A cut-off saw's blade throws wet grit back at the engine. A hollow two-part shield in front of the crankcase takes it. This is the half on the blade's side. Positions are from the crankshaft's axis, and depths from the plane where the halves meet.

- Fixing: two M5 screws go through both halves into the engine, at 58 forward, 60 up and at 106 forward, 52 down. A third M5 bolt joins the halves at 154 forward, 84 up. Heads or nuts sit on this half.
- Behind: the crankcase reaches 48 mm forward of the axis, and 69 mm beyond 78 mm of depth.
- Below: the engine's mount, 68 to 90 forward, comes up to 41 down. A web behind it slopes up from 44 down at 75 forward to 20 down at 30 forward. Beyond 24 mm of depth a steel foot, 67 to 91 forward, comes up to 39 down.
- Above: the engine's shroud, from 80 up. Its front edge is about 59 forward as far as 48 mm of depth, then slants out to 80 forward at 92 mm.
- In front: the blade guard's rim, 188 mm in radius about a point 356 forward and 47 down. It can move 8 mm closer.
- Sideways: 90 mm of depth up to the belt arm.
- The saw is used nose down, sloping at 37 degrees; water that gets in must run out.
- Vibration, fuel splashes, grit. 2,000 a year.

Grit, fuel and vibration suit glass-filled nylon, and a deep closed shape at 2,000 a year suits an injection mould. The half is a cup, open at the joint, that pulls straight off its core.

It is 86 mm deep, nearly all the room there is, so that it shadows most of the crankcase's width on this side. The wall is 3 mm. The sides are drafted by 2 to 10 degrees: least at the back, where the crankcase is close, and more at the front and top.

A 4 mm flange round the mouth carries the three 5.5 mm holes and meets the other half. Flange and cup would flex at their corner, so nine ribs, 2.2 mm thick, brace it outside. They are thinner than the wall, to avoid sink marks.

With the nose down, water gathers at the front lower corner, and the draft leads it along that corner to the joint. A 6 mm hole through the end wall, at 120 forward and 19 down, would miss it: its lower edge would stand 13 mm above the lowest point, so a pool of wet grit would stay, and over half of the hole would run into the rounded corner there. The drain is therefore a notch in the mouth's edge: 6 mm wide and 6 mm deep from the joint, at 131 forward and 31 down, running downhill through wall and flange. It lies between two ribs, pulls straight off the core and drains both halves.

The model, in FreeCAD:

```python
"""Far nose half."""

from math import cos, radians, tan

import FreeCAD as App
import Part
from FreeCAD import Vector

LUG_H = 4
NOSE = [(-136, -35, 10), (-70, -35, 8), (-70, 88, 10), (-149, 88, 12)]  # shields the crankcase from the blade's spray
NOSE_DRAFT = [3, 2, 10, 8]
NOSE_WALL = 3
FAR_NOSE_H = 86
NOSE_SCREWS = [(-58, 60), (-106, -52)]
NOSE_BOLT = (-154, 84)


def outline(corners, inset, least=0.8):
    """A polygon of (x, y, radius) corners, anticlockwise, with its sides moved in by inset (one size a side)."""
    points = [Vector(x, y, 0) for x, y, _ in corners]
    sides = [(b - a).normalize() for a, b in zip(points, points[1:] + points[:1])]
    turns = [sides[i - 1].cross(s).z for i, s in enumerate(sides)]
    points = [p + (sides[i - 1] * inset[i] - sides[i] * inset[i - 1]) * (-1 / turns[i]) for i, p in enumerate(points)]
    arcs = []
    for i, (_, _, radius) in enumerate(corners):
        less = min(inset[i - 1], inset[i]) * (1 if turns[i] > 0 else -1)
        r = max(radius - less, least if turns[i] > 0 else 0.8)
        half_angle = sides[i - 1].getAngle(sides[i]) / 2
        reach = r * tan(half_angle)
        start = points[i] - sides[i - 1] * reach
        middle = points[i] + (sides[i] - sides[i - 1]).normalize() * (r / cos(half_angle) - r)
        end = points[i] + sides[i] * reach
        arcs.append((start, middle, end))
    edges = []
    for arc, following in zip(arcs, arcs[1:] + arcs[:1]):
        edges.append(Part.Arc(*arc).toShape())
        edges.append(Part.LineSegment(arc[2], following[0]).toShape())
    return Part.Wire(edges)


def tub(corners, height, draft, edge=0, inset=0):
    """A drafted block on an outline, with a round top edge; with inset, the room inside a wall of that thickness."""
    drafts = draft if isinstance(draft, list) else [draft] * len(corners)
    levels = (-1 if inset else 0, height - inset)
    wires = [
        outline(corners, [inset + z * tan(radians(d)) for d in drafts], max(edge - inset, 0) + 0.8).translated(Vector(0, 0, z))
        for z in levels
    ]
    block = Part.makeLoft(wires, True, True)
    if edge > inset:
        top = max(block.Faces, key=lambda f: f.CenterOfMass.z)
        block = block.makeFillet(edge - inset, top.Edges)
    return block


def rib(a, b, width, z0, z1, draft=1):
    """A rib from a to b that thins from z0 to z1."""
    a, b = Vector(*a, 0), Vector(*b, 0)
    along = (b - a).normalize()
    across = Vector(-along.y, along.x, 0)
    wires = []
    for z in (z0, z1):
        less = (z - z0) * tan(radians(draft))
        middle = (a + b) * 0.5 + Vector(0, 0, z)
        u = along * ((b - a).Length / 2 - less)
        v = across * (width / 2 - less)
        wires.append(Part.makePolygon([middle - u - v, middle + u - v, middle + u + v, middle - u + v, middle - u - v]))
    return Part.makeLoft(wires, True, True)


def nose_half(height):
    flange = [(-141, -40, 30), (-132, -64, 8), (-97, -64, 6), (-94, -40, 2), (-65, -40, 4), (-65, 49, 2), (-50, 52, 5), (-50, 68, 5), (-65, 71, 2), (-65, 95, 6), (-162, 95, 6), (-154, 18, 100)]
    ribs = [((-159, 72), (-145, 72)), ((-158, 60), (-144, 60)), ((-156, 48), (-142, 48)), ((-152, 18), (-139, 18)), ((-149, 3), (-138, 3)), ((-146, -12), (-136, -12)),
            ((-141, -30), (-133, -28)), ((-132, -56), (-128, -33)), ((-121, -61), (-121, -33))]
    half = tub(flange, LUG_H, 2).fuse(tub(NOSE, height, NOSE_DRAFT, 7))
    for a, b in ribs:
        half = half.fuse(rib(a, b, 2.2, LUG_H - 1, 14))
    half = half.removeSplitter()
    half = half.cut(tub(NOSE, height, NOSE_DRAFT, 7, NOSE_WALL))
    for x, y in [*NOSE_SCREWS, NOSE_BOLT]:
        half = half.cut(Part.makeCylinder(5.5 / 2, 4 * LUG_H, Vector(x, y, -2 * LUG_H)))
    return half


drain = rib((-127, -25), (-143, -46), 6, -1, 6)  # a notch in the mouth's edge, downhill from the lowest corner; it thins like a rib, to leave the mould
half = nose_half(FAR_NOSE_H).cut(drain).removeSplitter()

result = half.mirror(Vector(0, 0, 0), Vector(0, 0, 1))
Part.show(result)
```
